The rear rotors of our multicopter lift the tail, and two diagonals from the cabin roof hold it down as the top of a truss. This is the port one, five a year.

From the floor at mid-aircraft (x to port, y aft, z up, mm), it runs from a 40 mm roof tube lying across at (330, 840, 1335) to an upright 40 mm keel tube at (0, 2470, 865). The starboard diagonal joins at the same tail point and is fitted afterwards. Ties and braces land on this one at y 1300, 1515 and 1575. At about y 1170 it passes a 48 mm notch in a cover.

The rear rotors lift 4.9 kN at y 1655. The keel lies 1015 mm below the roof tube. The frame is steel and stands outdoors.

The lift acts 815 mm behind the roof tube: 4.9 kN x 815 / 1015 = 3.9 kN across the pair. Along this slope that is about 2.1 kN of squeeze in each.

Buckling matters more than stress. The longest free piece, from the last brace to the tail, is about 950 mm. A 25CrMo4 tube of 35 x 0.8 mm buckles there at about 28 kN, while its 86 mm² see only 24 MPa. It also passes the 48 mm notch with 6.5 mm all round.

The tube is straight, 1728 mm between nodes, sawn and notched at each end for a 40 mm tube, then welded. As it goes in first, it needs no notch for its partner. The starboard one is cut to fit against it.

I chose 25CrMo4 for those welds, the usual steel for welded aircraft frames. 42CrMo4 is the wrong one: with 0.4% carbon it turns hard and brittle beside them and can crack, unless the joints are preheated and then tempered. In walls this thin 25CrMo4 needs neither. It yields lower, but still at many times the 24 MPa, and it is just as stiff, so buckling gives no reason for the harder steel.

The tubes that this one joins need the same steel, or the cracks can start on their side of the weld. I am asking their designers for 25CrMo4 too, with the outside diameters kept, so that the notches still fit. Until those tubes have changed, this one must not be welded to them.

The part in build123d (millimetres):

```python
"""Tail diagonal left, in its own coordinates: the origin lies on the roof tube's axis, and z runs along the tube to the tail."""

from collections import namedtuple
from functools import cache
from build123d import *

BAY_X, BAY_Y, MID_Z = 760, 1655, 710  # a lift axis, and the plane between its two rotors
HOOP_HALF, HOOP_HIGH, HOOP_FLAT, HOOP_CORNER = 815, 220, 420, 160
BULK_Y, END_Y = BAY_Y - HOOP_HALF, BAY_Y + HOOP_HALF
KEEL_Z, WAIST_Z, SILL_Z, ROOF_Z = 320, 575, 800, 1335
SIDE_X, BEAM_Y, CROSS_Y = 595, 270, 1515
CHORD_HALF, BEND_R = 95, 110
KEEL_BRACE = [(500, BULK_Y, WAIST_Z), (0, 1130, KEEL_Z)]
ROOT_GAP, BED = 0.25, 0.2  # the notcher is so much wider a side than the tube, which beds into its notch
T40 = (40, 1.2)
T40_LIGHT = (40, 1)
T35 = (35, 1)
T30 = (30, 1)
T25 = (25, 1)
T20 = (20, 1)
T40_STOUT, T35_STOUT, T25_STOUT = (40, 2), (35, 1.5), (25, 1.5)  # where harness, bridle and legs bear
T35_LIGHT, T30_LIGHT, T25_LIGHT, T20_LIGHT, T16_LIGHT = (35, 0.8), (30, 0.8), (25, 0.8), (20, 0.8), (16, 0.8)  # braces that stay under half their yield at full thrust
BEAM = (40, 40, 1.5)
CAGE = (20, 20, 1)
CAGE_HIGH = 455
FLOOR_RAIL_Y = -530
BRIDGE_LONG = 136
BRIDGE_LAP = 18
LEG_X = 550
LEG_BUSH_D = 25
X = Vector(1, 0, 0)
ONE, SIDES, ENDS = [(1, 1)], [(1, 1), (-1, 1)], [(1, -1), (-1, 1)]
CORNERS = [(1, -1), (-1, -1), (1, 1), (-1, 1)]


def rods(spots, diameter, start, end, plane=Plane.XY, mode=Mode.ADD):
    add([Solid.make_cylinder(diameter / 2, end - start, Plane(plane.from_local_coords((*spot, start)), plane.x_dir, plane.z_dir)) for spot in spots], mode=mode)


def holes(spots, diameter, start, end, plane=Plane.XY):
    rods(spots, diameter, start, end, plane, Mode.SUBTRACT)


def between(a, b, **where):
    """The point of the line a-b that has the given x, y or z."""
    (axis, value), a, b = *where.items(), Vector(a), Vector(b)
    k = "xyz".index(axis)
    return a + (b - a) * ((value - tuple(a)[k]) / tuple(b - a)[k])


def mirrored(point, sx, sy=1):
    x, y, z = point
    return Vector(sx * x, sy * y, z)


CENTRE = [(0, 0)]


def on_hoop(along, up):
    return Vector(BAY_X, BAY_Y + along, MID_Z + up)


KEEL = [(0, BEAM_Y + BEAM[0] / 2, KEEL_Z), (0, 1290, KEEL_Z), (0, END_Y, MID_Z - HOOP_CORNER)]
SPINE = [(0, -END_Y, 702), (0, -END_Y, 840), (0, -1400, 1234), (0, 230, 1362), (0, BULK_Y, ROOF_Z)]
CROSS_BAR = [(s * BAY_X, BULK_Y, SILL_Z) for s in (-1, 1)]
ROLL_HOOP = [(690, BULK_Y, SILL_Z), (420, BULK_Y, ROOF_Z)]
HALF_HOOP = [(BRIDGE_LONG / 2 - BRIDGE_LAP, HOOP_HIGH), (HOOP_FLAT, HOOP_HIGH), (HOOP_HALF, HOOP_CORNER)]
HALF_HOOP += [(u, -w) for u, w in reversed(HALF_HOOP)]
HOOP_NODE = between(on_hoop(*HALF_HOOP[1]), on_hoop(*HALF_HOOP[2]), y=2350)
FRONT_DIAGONAL = [mirrored(HOOP_NODE, 1, -1), between(*SPINE[2:4], y=-885)]
FRONT_NODE = between(*FRONT_DIAGONAL, y=-CROSS_Y)
DASH_STRUT = [(230, -BULK_Y, SILL_Z), between(*SPINE[2:4], y=-BULK_Y)]
TAIL_DIAGONAL = [(330, BULK_Y, ROOF_Z), (0, END_Y, 865)]
REAR_NODE, ROOF_NODE = between(*TAIL_DIAGONAL, y=CROSS_Y), between(*TAIL_DIAGONAL, y=1300)
CORNER_BRACE = [between(*TAIL_DIAGONAL, y=1575), HOOP_NODE]
TAIL_TOP = 900
Tube = namedtuple("Tube", "family size points signs meets")
TUBES = {}


def member(name, size, points, signs, *meets, handed=False):
    """Enters a tube with the tubes that its ends are notched to. The mirror image of a handed one is a piece of its own."""
    alike = [s for s in signs if s[0] * s[1] == signs[0][0] * signs[0][1]]
    hands = {" left": alike, " right": [s for s in signs if s not in alike]} if handed else {"": signs}
    for hand, own in hands.items():
        TUBES[name + hand] = Tube(name, size, points, own, meets)


member("Middle keel", T40_LIGHT, [(0, s * (BEAM_Y - BEAM[0] / 2), KEEL_Z) for s in (-1, 1)], ONE)
member("Front keel", T40, [*(mirrored(p, 1, -1) for p in KEEL), SPINE[0]], ONE)
member("Rear keel", T40, [*KEEL, (0, END_Y, TAIL_TOP)], ONE)
member("Half hoop", T40, [on_hoop(u, w) for u, w in HALF_HOOP], CORNERS)
member("Cross bar", T40, CROSS_BAR, ENDS[:1], "Half hoop")
member("Rear cross bar", T40_STOUT, CROSS_BAR, ENDS[1:], "Half hoop")  # the shoulder straps are wrapped round it
member("Waist bar", T35, [(-BAY_X, BULK_Y + 25, WAIST_Z), (-640, BULK_Y, WAIST_Z), (640, BULK_Y, WAIST_Z), (BAY_X, BULK_Y + 25, WAIST_Z)], ENDS, "Half hoop")
member("Sill rail", T35, [(SIDE_X, s * BULK_Y, SILL_Z) for s in (-1, 1)], SIDES, "Cross bar", "Rear cross bar")
member("Waist rail", T35_STOUT, [(SIDE_X, s * BULK_Y, WAIST_Z) for s in (-1, 1)], SIDES, "Waist bar")
member("Side brace", T25, [(SIDE_X, BEAM_Y, WAIST_Z), (SIDE_X, 130, SILL_Z)], CORNERS, "Sill rail", "Waist rail")
member("End brace", T25_STOUT, [(SIDE_X, 590, WAIST_Z), (SIDE_X, 750, SILL_Z)], CORNERS, "Sill rail", "Waist rail")
member("Roll hoop", T40, [*ROLL_HOOP, *(mirrored(p, -1) for p in reversed(ROLL_HOOP))], ONE, "Rear cross bar")
member("Parachute post", T30, [(0, BULK_Y, SILL_Z), (0, BULK_Y, ROOF_Z)], ONE, "Rear cross bar", "Roll hoop")
member("Spine", T40, SPINE, ONE, "Roll hoop", "Parachute post")
member("Bay post", T20_LIGHT, [mirrored(between(*KEEL[1:], y=1550), 1, -1), between(*SPINE[1:3], y=-1550)], ONE, "Front keel", "Spine")
member("Floor prop", T20, [(0, FLOOR_RAIL_Y, z) for z in (KEEL_Z, CAGE_HIGH - CAGE[1] / 2)], ONE, "Front keel")
member("Keel brace", T25_LIGHT, KEEL_BRACE, CORNERS, "Waist bar", "Front keel", "Rear keel", handed=True)
member("Lower arm", T35, [between(*KEEL[1:], y=CROSS_Y), (BAY_X, CROSS_Y, MID_Z - HOOP_HIGH)], CORNERS, "Front keel", "Rear keel", "Half hoop", handed=True)
member("Dash strut", T30_LIGHT, DASH_STRUT, SIDES, "Cross bar", "Spine", "Dash strut left", handed=True)
member("Roof brace", T25_LIGHT, [between(*DASH_STRUT, z=1050), between(*SPINE[2:4], y=130)], SIDES, "Dash strut", "Spine", "Roof brace left", handed=True)
member("Roof diagonal", T30, [between(*ROLL_HOOP, z=1250), between(*SPINE[2:4], y=125)], SIDES, "Roll hoop", "Spine", handed=True)
member("Front diagonal", T35_LIGHT, FRONT_DIAGONAL, SIDES, "Half hoop", "Spine", handed=True)
member("Front tie", T30_LIGHT, [between(*SPINE[1:3], y=-CROSS_Y), FRONT_NODE], SIDES, "Spine", "Front diagonal", handed=True)
member("Front arm", T30_LIGHT, [FRONT_NODE, (BAY_X, -CROSS_Y, MID_Z + HOOP_HIGH)], SIDES, "Front diagonal", "Half hoop", handed=True)
member("Tail diagonal", T35_LIGHT, TAIL_DIAGONAL, SIDES, "Roll hoop", "Rear keel", "Tail diagonal left", handed=True)
member("Rear tie", T30_LIGHT, [mirrored(REAR_NODE, -1), REAR_NODE], ONE, "Tail diagonal")
member("Roof tie", T30_LIGHT, [mirrored(ROOF_NODE, -1), ROOF_NODE], ONE, "Tail diagonal")
member("Rear strut", T30_LIGHT, [(515, BULK_Y, SILL_Z), (15, ROOF_NODE.Y, ROOF_NODE.Z)], SIDES, "Rear cross bar", "Roof tie")
member("Rear arm", T30_LIGHT, [REAR_NODE, (BAY_X, CROSS_Y, MID_Z + HOOP_HIGH)], SIDES, "Tail diagonal", "Half hoop", handed=True)
member("Corner brace", T30_LIGHT, CORNER_BRACE, SIDES, "Tail diagonal", "Half hoop", handed=True)
UPPER_CHORD, LOWER_CHORD = ([(x, END_Y - 3, MID_Z + s * CHORD_HALF) for x in (0, BAY_X)] for s in (1, -1))
member("Nose chord", T20_LIGHT, UPPER_CHORD, CORNERS[:2], "Spine", "Half hoop", handed=True)
member("Tail chord", T20_LIGHT, UPPER_CHORD, CORNERS[2:], "Rear keel", "Half hoop", handed=True)
member("Lower chord", T20_LIGHT, LOWER_CHORD, CORNERS, "Front keel", "Rear keel", "Half hoop", handed=True)
member("Truss web", T16_LIGHT, [between(*LOWER_CHORD, x=45), between(*UPPER_CHORD, x=BAY_X / 2 - 15)], CORNERS, "Nose chord", "Tail chord", "Lower chord")
TWICE = {"Half hoop": lambda p: (p.X, 2 * BAY_Y - p.Y, p.Z), "Truss web": lambda p: (BAY_X - p.X, p.Y, p.Z)}


def images(name, points):
    """The points as they lie on each copy of a tube."""
    sets = [points, [TWICE[name](Vector(p)) for p in points]] if name in TWICE else [points]
    return [[mirrored(p, *sign) for p in own] for sign in TUBES[name].signs for own in sets]


def centre_line(points, radius=BEND_R):
    with BuildLine() as path:
        FilletPolyline(points, radius=radius) if len(points) > 2 else Line(*points)
    return path.wire()


@cache
def runs(name):
    return [(points, centre_line(points)) for points in images(name, TUBES[name].points)]


def hosts(name, end, inner):
    """The tubes that an end meets: copy, a point on the notch's axis, its direction there, its diameter."""
    for other, tube in TUBES.items():
        if other != name and {other, tube.family} & set(TUBES[name].meets):
            for number, (_, path) in enumerate(runs(other), 1):
                edge = path.edges().sort_by_distance(end)[0]
                spot = edge.closest_points(end)[0]
                if (spot - end).length < 30:
                    way = edge.tangent_at(spot)
                    bed = (edge.arc_center - spot).normalized() * ROOT_GAP if edge.geom_type == GeomType.CIRCLE else way.cross(end - inner).cross(way).normalized() * BED
                    yield f"{other}-{number}", spot + bed, way, tube.size[0]


@cache
def tube_planes(name):
    """Each copy's place: z along the first straight, x toward the first bend or along the first notch."""
    tube = TUBES[name]
    first = runs(name)[0][0]
    side = first[2] - first[1] if len(first) > 2 else next((way for _, _, way, _ in hosts(name, *first[:2])), X)
    start, planes = Vector(tube.points[0]), []
    for a, b, c in images(name, [start, tube.points[1], start + mirrored(side, *tube.signs[0])]):
        way = (b - a).normalized()
        planes.append(Plane(a, x_dir=(c - a) - way * (c - a).dot(way), z_dir=way))
    return planes


def tube_points(name):
    return [tube_planes(name)[0].to_local_coords(p) for p in runs(name)[0][0]]


def notches(name):
    """The notcher's cuts in the tube's own coordinates: start, direction, diameter, depth."""
    plane, points, cuts = tube_planes(name)[0], runs(name)[0][0], []
    for end, inner in ((points[0], points[1]), (points[-1], points[-2])):
        for _, spot, way, diameter in hosts(name, end, inner):
            reach = (diameter + TUBES[name].size[0]) / 2 / way.cross((end - inner).normalized()).length + 2
            a, b = (plane.to_local_coords(spot + way * s * reach) for s in (-1, 1))
            cuts.append((a, (b - a).normalized(), diameter + 2 * ROOT_GAP, 2 * reach))
    if name in ("Cross bar", "Rear cross bar", "Waist bar"):
        for x in (-LEG_X, LEG_X):
            a, b = (plane.to_local_coords(Vector(x, s * 25 + TUBES[name].signs[0][1] * BULK_Y, points[0].Z)) for s in (-1, 1))
            cuts.append((a, (b - a).normalized(), LEG_BUSH_D, 50))
    return cuts


def tube(size, points, cuts=(), radius=BEND_R):
    path = centre_line(points, radius)
    with BuildPart() as part:
        with BuildSketch(Plane(points[0], z_dir=Vector(points[1]) - Vector(points[0]))):
            Circle(size[0] / 2)
            Circle(size[0] / 2 - size[1], mode=Mode.SUBTRACT)
        sweep(path=path)
        for start, way, diameter, depth in cuts:
            holes(CENTRE, diameter, 0, depth, Plane(start, z_dir=way))
    return part.part


name = "Tail diagonal left"  # of 25CrMo4, which the tubes that it is welded to need too

result = tube(TUBES[name].size, tube_points(name), notches(name))
```
